Some twenty leads of 3 to 6 mm must pass a vehicle's drive wheel on their way from the rear deck to the front one. This part carries them along the chassis wall. Sizes are from the wheel axle's middle at floor level.

- Wall face at y 318, with M5 threads at z 167, x ±90 and ±190.
- The wall is notched up to z 168 within x ±72, for the gearbox. Its top slopes down toward both ends, past z 220 at x ±207 and z 180 at x ±217; beyond that no wall stands behind the leads.
- The leads run from x -350 to 350. More join through holes in the wall at x ±122, z 200, where 7 mm battery cables also cross.
- The wheel's inner face is at y 357; its top rises to z 193.
- The wheel's gearbox comes up to z 161 within x ±60, from y 313 to 325, and the beam that carries it to z 165, from there to y 345.
- A wheel guard hangs on this part by two M4 screws at x ±15, z 212.
- Spray and vibration; the leads must be tied down.
- 600 a year.

There are only 39 mm between wall and tyre. A 2 mm aluminium sheet with two bends uses them well: a flange down the wall, a floor and an outer lip. Up to x ±207 the wall itself is the channel's inner side. That leaves a channel 30 mm wide and 40 deep, with the lip 7 mm from the tyre. The last 150 mm at each end are open on the inner side; there the cable ties at x ±220 and ±320 alone keep the leads in, so none of these may be left out.

The flange takes the four M5 screws. Over the gearbox it is cut back to z 168, so 7 mm stay free when the wheel is fully up. The lip has a 50 mm notch at each wall hole, down to z 190, for the battery cables. Six pairs of slots in the floor take cable ties. Two holes in the lip take M4 clinch nuts for the guard. All cut-outs are lasered flat, before bending.

The part in FreeCAD (millimetres):

```python
"""Cable tray. Drawn for the far side. It carries the looms past the wheel; the battery's leads cross its lip in the notches."""

import FreeCAD as App
import Part
from FreeCAD import Vector

SKIN_T = 2
WALL_Y = 318
NOTCH_X = 72
NOTCH_Z = 168
LOOM_HOLE = (122, 200, 30)
CLINCH = {4: (5.4, 7.9), 5: (6.4, 8.7)}  # clinch nuts: shank and body
TRAY_L, TRAY_Y, TRAY_Z = 716, 350, (160, 178, 220)  # cable tray: foot of its flange, underside, top of its lip
TRAY_SCREW_X, TRAY_SCREW_Z, TIE_X = (-190, -90, 90, 190), 167, (-320, -220, -60, 60, 220, 320)
TRAY_RELIEF_R = 4
MUDGUARD_SCREWS = (30, 212)
CLEAR = {3: 3.4, 4: 4.5, 5: 5.5, 6: 6.6, 8: 9, 10: 11, 12: 13.5}
SIDES = (-1, 1)  # near and far side, or rear and front end


def folded(points, t, r, length):
    """A sheet along x whose right-hand face follows the (y, z) points, bent with inner radius r."""
    path = [Vector(-length / 2, y, z) for y, z in points]
    ways = [(b - a).normalize() for a, b in zip(path, path[1:])]
    lefts = [Vector(0, -w.z, w.y) for w in ways]
    mitres = [lefts[0], *((a + b) * (1 / (1 + a.dot(b))) for a, b in zip(lefts, lefts[1:])), lefts[-1]]
    other = [p + m * t for p, m in zip(path, mitres)]
    section = Part.Face(Part.makePolygon([*path, *other[::-1], path[0]]))
    sheet = section.extrude(Vector(length, 0, 0))
    for k in range(1, len(path) - 1):
        turns_left = ways[k - 1].cross(ways[k]).x > 0
        for corner, radius in ((path[k], r + t * turns_left), (other[k], r + t * (not turns_left))):
            middle = corner + Vector(length / 2, 0, 0)
            edges = [e for e in sheet.Edges if e.CenterOfMass.distanceToPoint(middle) < 0.001]
            sheet = sheet.makeFillet(radius, edges)
    return sheet


def notch(centre, width, height, r):
    """A cutter through an upright sheet, with rounded corners."""
    box = Part.makeBox(width, 8, height, centre - Vector(width / 2, 4, height / 2))
    return box.makeFillet(r, [e for e in box.Edges if e.BoundBox.YLength > 7])


def hole(centre, diameter):
    """A round cutter through an upright sheet."""
    return Part.makeCylinder(diameter / 2, 8, centre - Vector(0, 4, 0), Vector(0, 1, 0))


MUDGUARD_SPOTS = [Vector(s * MUDGUARD_SCREWS[0] / 2, TRAY_Y, MUDGUARD_SCREWS[1]) for s in SIDES]

foot, floor, lip = TRAY_Z
tray = folded([(WALL_Y + SKIN_T, foot), (WALL_Y + SKIN_T, floor), (TRAY_Y, floor), (TRAY_Y, lip)], SKIN_T, SKIN_T, TRAY_L)

cuts = [notch(Vector(s * LOOM_HOLE[0], TRAY_Y, lip), 50, 60, 8) for s in SIDES]
# the flange follows the main wall's notch, which the wheel's reducer rises into
cuts.append(notch(Vector(0, WALL_Y, foot), 2 * NOTCH_X, 2 * (NOTCH_Z - foot), TRAY_RELIEF_R))
for x in TIE_X:  # for cable ties
    for s in SIDES:
        y = (WALL_Y + TRAY_Y) / 2 + s * 6
        cuts.append(Part.makeBox(6, 3, SKIN_T, Vector(x - 3, y - 1.5, floor)))
cuts += [hole(Vector(x, WALL_Y, TRAY_SCREW_Z), CLEAR[5]) for x in TRAY_SCREW_X]
cuts += [hole(spot, CLINCH[4][0]) for spot in MUDGUARD_SPOTS]

result = tray.cut(cuts).removeSplitter()
Part.show(result)
```
